Three of these strips, side by side on a flat bench, make the worktable of a robot cell, 750 mm wide and 680 mm deep. The robot and the customer's fixtures are bolted down with M8 slot nuts, 13.6 mm wide, 5.3 mm high and 20 mm long, which must slide in from the end and stop anywhere along the depth. Across the table, fixing lines may be no more than 30 mm apart, joints between strips included.

The robot stands on the middle strip with four M8 bolts, 150 mm apart across the table and 126 mm along it. It tips with up to 217 N m, which lifts each of two bolts with about 0.9 kN. The strips are held to the bench with M6 cap screws that must not obstruct the nuts. Bolts get dropped on the top daily. That makes 1,800 strips a year.

Long slots of constant shape call for an extrusion, sawn to 680 mm, in 6063. The section is 250 mm wide and 20 mm thick, with ten T-slots every 25 mm. The outer ones lie 12.5 mm from the edges, so the pitch carries on across the joints, and the robot's 150 mm spacing spans six pitches.

Each slot has an 8.2 mm mouth through a 3 mm lip, and is 14 mm wide inside for the nut. Under eight of the slots a groove saves metal and leaves a 3.5 mm floor.

The other two keep solid floors for the bench screws, twelve in all. Their counterbores go 15 mm down from the top: a 6 mm M6 head ends 11 mm up, just below the slot's floor at 11.5 mm, so the nuts pass over it. Several screws stand close to the robot's feet, where the lift acts.

The model, in FreeCAD:

```python
"""Table profile."""

import FreeCAD as App
import Part
from FreeCAD import Vector

CLEAR = {2.5: 2.9, 3: 3.4, 4: 4.5, 5: 5.5, 6: 6.6, 8: 9}
TABLE_T = 20
TABLE_W = 250
TABLE_L = 680
SLOT_PITCH = 25
T_SLOT = (8.2, 3, 14, 8.5)  # mouth, lip, width, depth
TABLE_SLOTS, TABLE_ROWS, TABLE_SINK = (-112.5, 87.5), (12, 55, 135, 180, 420, 655), (11, 15)
TABLE_HOLES = [(x, -y) for x in TABLE_SLOTS for y in TABLE_ROWS]


def upright(points, y=0):
    """A flat figure in (x, z), stood up at y."""
    corners = [Vector(x, y, z) for x, z in points]
    return Part.Face(Part.makePolygon(corners + corners[:1]))


def hole(shape, places, z, d, depth):
    tool = Part.makeCylinder(d / 2, depth, Vector(0, 0, z - depth))
    # the seam faces along the slots, clear of their lips
    tool.rotate(Vector(0, 0, 0), Vector(0, 0, 1), 90)
    return shape.cut([tool.translated(Vector(x, y, 0)) for x, y in places])


def drill(shape, places, z, d, depth):
    """Holes through a wall of that depth, with the drill's run-out."""
    return hole(shape, places, z, d, depth + 0.3)


def sink(shape, places, z, d, depth):
    """Flat-bottomed counterbores."""
    return hole(shape, places, z, d, depth)


def table_section():
    """Across the profile, as (x, z): ten T-slots above, relief grooves below all but the bolted ones."""
    mouth, lip, width, depth = T_SLOT
    slots = [(k + 0.5) * SLOT_PITCH - TABLE_W / 2 for k in range(TABLE_W // SLOT_PITCH)]
    tee = [(mouth / 2, 0), (mouth / 2, lip), (width / 2, lip), (width / 2, depth)]
    top = [(x + s * u, TABLE_T - v) for x in slots[::-1] for s, run in ((1, tee), (-1, tee[::-1])) for u, v in run]
    bottom = [(x + u, v) for x in slots if x not in TABLE_SLOTS for u, v in ((-9, 0), (-8, 8), (8, 8), (9, 0))]
    return [(-TABLE_W / 2, 0), *bottom, (TABLE_W / 2, 0), (TABLE_W / 2, TABLE_T), *top, (-TABLE_W / 2, TABLE_T)]


def make_table_profile():
    profile = upright(table_section()).extrude(Vector(0, -TABLE_L, 0))
    profile = sink(profile, TABLE_HOLES, TABLE_T, *TABLE_SINK)
    return drill(profile, TABLE_HOLES, TABLE_T - TABLE_SINK[1], CLEAR[6], TABLE_T - TABLE_SINK[1])


result = make_table_profile()
Part.show(result)
```
